One end of a melting furnace's steel shell, 1,630 mm wide and 1,580 mm high, must open every few years so that the refractory can be renewed on site. With x from one side and z from the underside, the shell offers M14 threads at x 40 and 1,590, eight in each column from z 138 at 198 mm pitch, and M12 threads at z 44 and x 331, 590, 776, 836, 1,019, 1,212 and 1,505; a probe with a 25 mm bore enters at x 815, z 1,317, and steam from the drying lining must escape just above the floor plate, whose top is at z 108. Ribs and rails outside leave no bay beside the bath larger than 894 x 513 mm, the worst load is 360 mm of liquid aluminium (2,360 kg/m³) leaking through to the steel, and 20 panels are needed a year.

A wall that comes off for relining is best a single flat plate: 1,630 x 1,580 x 8 mm of S235, laser-cut with all its holes in one set-up, so the bolt pattern is as true as the machine.

The ribs outside carry the bending, and the plate only has to span between them. A head of 360 mm of metal presses with 8.3 kPa; across 513 mm, as a strip held at both edges, that gives 0.0083 x 513² / (2 x 8²) = 17 MPa.

The holes are 15.5 mm for M14 and 13.5 mm for M12. The 0.75 mm all round lets 23 bolts find threads in a welded shell that is never quite true.

Three 8 mm weep holes lie at z 112, so their lower edge is level with the floor plate's top and water doesn't stand behind the panel. They are spread 590 mm apart. The probe's hole matches its 25 mm bore.

The model, in CadQuery:

```python
"""End panel."""

import cadquery as cq

SHELL_W = 1630
SHELL_H = 1580
PLATE = 8
MID_X = SHELL_W / 2
CORNER_BOLT_X, CORNER_BOLT_Z = 40, [138 + 198 * k for k in range(8)]
FLOOR_BOLT_X, FLOOR_BOLT_Z = (331, 590, 776, 836, 1019, 1212, 1505), 44
WEEP_D, WEEP_Z = 8, 112
END_WEEP_X = (MID_X - 590, MID_X, MID_X + 590)
PROBE = (MID_X, 1317)
PROBE_BORE = 25

panel = (
    cq.Workplane("XZ")
    .rect(SHELL_W, SHELL_H, centered=False)
    .pushPoints([(x, z) for x in (CORNER_BOLT_X, SHELL_W - CORNER_BOLT_X) for z in CORNER_BOLT_Z])
    .circle(15.5 / 2)
    .pushPoints([(x, FLOOR_BOLT_Z) for x in FLOOR_BOLT_X])
    .circle(13.5 / 2)
    .pushPoints([(x, WEEP_Z) for x in END_WEEP_X])
    .circle(WEEP_D / 2)
    .pushPoints([PROBE])
    .circle(PROBE_BORE / 2)
    .extrude(-PLATE)
)

result = panel
```
